- Carries two guide wheels of a lifting trolley, one outside each trolley side. A trolley has two axles.
- Datum: the trolley's middle. The 6 mm side plates have their inner faces 36.5 mm out.
- Outside each plate come a 15.5 mm spacer and a 6202 bearing (15 mm bore, 11 mm wide), ending 69 mm out.
- A shim and a sliding pad are then clamped against each bearing's inner ring by an M6 countersunk screw.
- Each wheel loads its bearing with up to 400 N.
- On the lower axle swings a safety catch, 16 mm off the middle. If the chain breaks, allow 11 kN there, once (estimate).
- 600 a year.

The bearings set the diameter at 15 mm. The wheels hardly trouble it: 400 N at 21 mm outside the plate gives 25 MPa. The catch does. 11 kN between the side plates bends the axle with about 180 N·m, well past yield at the surface. Fully yielded, a 15 mm bar of C45 still holds 191 N·m, while S235 would fold at 132. So the axle bends but stops the fall, and is replaced afterwards.

Its length is 137.4 mm, 0.3 mm short of the bearing's face at each end. The screws therefore clamp the inner rings and spacers, not the axle. Each end has an M6 thread 14 mm deep and a 0.5 mm chamfer to lead the bearings on. It is turned on a centre for one true diameter and zinc-plated, with the seats masked.

The model, in FreeCAD:

```python
"""Guide axle."""

import math
import FreeCAD as App
import Part
from FreeCAD import Vector

X, Z = Vector(1, 0, 0), Vector(0, 0, 1)
SIDES = (-1, 1)


def tan(angle):
    return math.tan(math.radians(angle))


PITCH = {3: 0.5, 4: 0.7, 5: 0.8, 6: 1, 8: 1.25, 10: 1.5, 12: 1.75}
TAP_DRILL = {3: 2.5, 4: 3.3, 5: 4.2, 6: 5, 8: 6.8, 10: 8.5, 12: 10.2}
BEARINGS = {6004: (20, 42, 12), 6202: (15, 35, 11), 6205: (25, 52, 15), 6900: (10, 22, 6)}
M6_DEPTH = 14
TROLLEY_IN = 36.5
TROLLEY_T = 6
AXLE_SPACER = 15.5
GUIDE_Y = TROLLEY_IN + TROLLEY_T + AXLE_SPACER


def on(origin, z=Z, x=X):
    """A place: where a piece's origin lies, and the ways of its z and x."""
    return App.Placement(origin, App.Rotation(x, z.cross(x), z, "ZXY"))


def drilled_depth(d, depth):
    return depth + 3 * PITCH[d]


def tapped(d, place, depth):
    """A blind tapped hole, with its pilot and the drill's point."""
    pilot, deep = TAP_DRILL[d] / 2, drilled_depth(d, depth)
    point = pilot / tan(59)
    thread = Part.makeCylinder(d / 2, depth, Vector(0, 0, -depth))
    drill = Part.makeCylinder(pilot, deep - depth, Vector(0, 0, -deep))
    tip = Part.makeCone(0, pilot, point, Vector(0, 0, -deep - point))
    shape = thread.multiFuse([drill, tip]).removeSplitter()
    return shape.transformed(place.toMatrix())


GUIDE_BEARING = BEARINGS[6202]
PAD_Y_IN = GUIDE_Y + GUIDE_BEARING[2]

half = PAD_Y_IN - 0.3
axle = Part.makeCylinder(GUIDE_BEARING[0] / 2, 2 * half, Vector(0, 0, -half))
axle = axle.makeChamfer(0.5, [e for e in axle.Edges if isinstance(e.Curve, Part.Circle)])
for s in SIDES:
    axle = axle.cut(tapped(6, on(Vector(0, 0, s * half), Z * s), M6_DEPTH))

result = axle
Part.show(result)
```
